In the leg drive of a toy robot dog, this gear takes the motion from the motor's worm and passes it to the next wheel, turning once for 20 turns of the worm, at up to 450 rpm and 35 mN m. It runs in grease on a fixed 2 mm steel pin, between posts 1.65 mm below and 5.15 mm above the worm's axis; the worm has one start, module 0.5 and a 5 mm pitch diameter, 7.5 mm from the pin, and the next wheel has 22 teeth of module 0.5 with a profile shift of −0.3, sits 8 mm from the pin and spans 1.9 to 4.7 mm above the worm's axis. Each dog has two, so 400,000 a year.

Centre distances and ratio settle the teeth: 20 of module 0.5 for the worm, and 10 of module 0.5 for the next wheel. Both are moulded as one stepped gear in acetal, which slides well on steel and needs no bush.

The worm's wheel is 3 mm wide and centred on the worm. Its teeth are straight, so a mould half can draw them without unscrewing. They are made slightly thin, to give the worm's slanting thread room.

Ten teeth would be undercut at the root. A profile shift of +0.3 thickens them and matches the next wheel's −0.3, so the centre distance stays at 8 mm. It also leaves 0.95 mm of wall between the tooth roots and the bore.

The pinion is 3.5 mm long and covers the whole mating face. At 35 mN m its teeth carry 14 N, roughly 35 MPa at the root, against about 60 for acetal. The bore is 2.15 mm, and 0.15 mm is free at each end.

CAD program (build123d, mm):

```python
"""First gear."""

import math
from build123d import *

PINION_TEETH, PINION_SHIFT, BACKLASH = 10, 0.3, 0.2  # shift and backlash in modules
GEARS = {"first": (0.5, 20, -1.5, 1.5, 0.5, 5), "second": (0.5, 22, 1.9, 4.7, 0.6, 9.2), "third": (0.6, 28, 9, 5.2, 0.8, -2)}
PIN_D = 2
PIN_PLAY = 0.15
Z = Vector(0, 0, 1)


def polar(radius, degrees):
    return Vector(radius * math.cos(math.radians(degrees)), radius * math.sin(math.radians(degrees)))


def pin(at, way, d, length, draft=0.0):
    """A round feature, d across at its start, that widens by the draft on its way."""
    start = Plane(Vector(at), z_dir=Vector(way))
    if not draft:
        return Solid.make_cylinder(d / 2, length, start)
    return Solid.make_cone(d / 2, d / 2 + length * math.tan(math.radians(draft)), length, start)


def lead_in(at, way, d, size=0.3):
    """The chamfer at the mouth of a hole."""
    return pin(Vector(at) - Vector(way) * 0.01, way, d + 2 * size, size + 0.1, -45)


def teeth(module, count, shift, addendum=1.0):
    """An involute wheel's outline, with a tooth on the x axis."""
    pressure = math.radians(20)
    pitch = module * count / 2
    base, tip, root = pitch * math.cos(pressure), pitch + module * (addendum + shift), pitch - module * (1.25 - shift)
    involute = lambda angle: math.tan(angle) - angle
    thick = module * (math.pi / 2 + 2 * shift * math.tan(pressure) - BACKLASH / 2)
    half = lambda r: math.degrees(thick / (2 * pitch) + involute(pressure) - involute(math.acos(min(base / r, 1))))
    start = max(base, root + 0.3 * module)
    flank = (start, (start + tip) / 2, tip)
    with BuildSketch() as outline:
        with BuildLine():
            for k in range(count):
                at, step = 360 * k / count, 360 / count
                foot = half(start) + 8 * module / root
                Line(polar(root, at - foot), polar(start, at - half(start)))
                ThreePointArc([polar(r, at - half(r)) for r in flank])
                Line(polar(tip, at - half(tip)), polar(tip, at + half(tip)))
                ThreePointArc([polar(r, at + half(r)) for r in flank[::-1]])
                Line(polar(start, at + half(start)), polar(root, at + foot))
                Line(polar(root, at + foot), polar(root, at + step - foot))
        make_face()
    return outline.sketch.face()


name = "first"

module, count, z0, z1, pinion_module, z2 = GEARS[name]
with BuildPart() as gear:
    # The worm's wheel has thinner teeth, which gives the worm's lead room
    wheel = teeth(module, count, -0.05) if name == "first" else teeth(module, count, -PINION_SHIFT)
    extrude(Pos(Z=z0) * wheel, amount=z1 - z0, dir=Z)
    extrude(Pos(Z=z1) * teeth(pinion_module, PINION_TEETH, PINION_SHIFT, 0.95), amount=z2 - z1, dir=Z)
    way = Z * math.copysign(1, z2 - z0)
    add([pin(Z * z0, way, PIN_D + PIN_PLAY, 12), lead_in(Z * z0, way, PIN_D + PIN_PLAY, 0.2)], mode=Mode.SUBTRACT)

result = gear.part
```
